High-vacuum pipework of 159 × 3 mm stainless tube needs an end that clamps to standard flanges.

- Tube: 159 mm outside, 153 mm bore, cut square, permanently joined.
- Face: ISO-K160, 180 mm outside, 12 mm thick, 153 mm opening that centres the seal's ring. The back has a groove for claws, from 165 to 175 mm diameter and 2 mm deep.
- Worst place: one flange carries a pump stack of about 55 kg whose weight acts 245 mm from its face, so 132 N m.
- Pressure: vacuum inside, 1 bar outside. No pockets that hold air.
- Surfaces: bare and passivated.
- Quantity: 180 a year, six in each machine.

The standard fixes the face, so the design work is in the joint to the tube.

- **Material:** 304L, like the tube, for a sound weld.
- **Process:** a ring cut from plate and turned from both sides. The claw groove is turned with the back.
- **Socket:** 159.2 mm across and 5 mm deep in the back. The 0.2 mm of play lets the tube drop in and centres it for welding.
- **Shoulder:** 3.1 mm wide, for a 3 mm wall. The tube's end butts on it, and both bores are 153 mm, so the inside runs through without a step and the seam can be reached from the vacuum side.
- **Strength:** 7 mm of metal stays in front of the shoulder. The 132 N m put only 132,000 / (π × 78² × 3) = 2 N/mm² into the tube beside the weld.

The part in CadQuery (millimetres):

```python
"""Weld flange."""

import cadquery as cq

WELD_GAP = 0.2
ISO160 = (180, 153)
ISO_T = 12
CLAW_GROOVE = (2.5, 7.5, 2)
BIG_TUBE = 159
SOCKET = 5

rim = ISO160[0] / 2
outer, inner = rim - CLAW_GROOVE[0], rim - CLAW_GROOVE[1]

result = (
    cq.Workplane("XY")
    # ISO-K160
    .circle(rim)
    .circle(ISO160[1] / 2)
    .extrude(ISO_T)
    # tube socket
    .faces(">Z")
    .workplane()
    .circle((BIG_TUBE + WELD_GAP) / 2)
    .cutBlind(-SOCKET)
    # claw groove
    .faces(">Z")
    .workplane()
    .circle(outer)
    .circle(inner)
    .cutBlind(-CLAW_GROOVE[2])
)
```
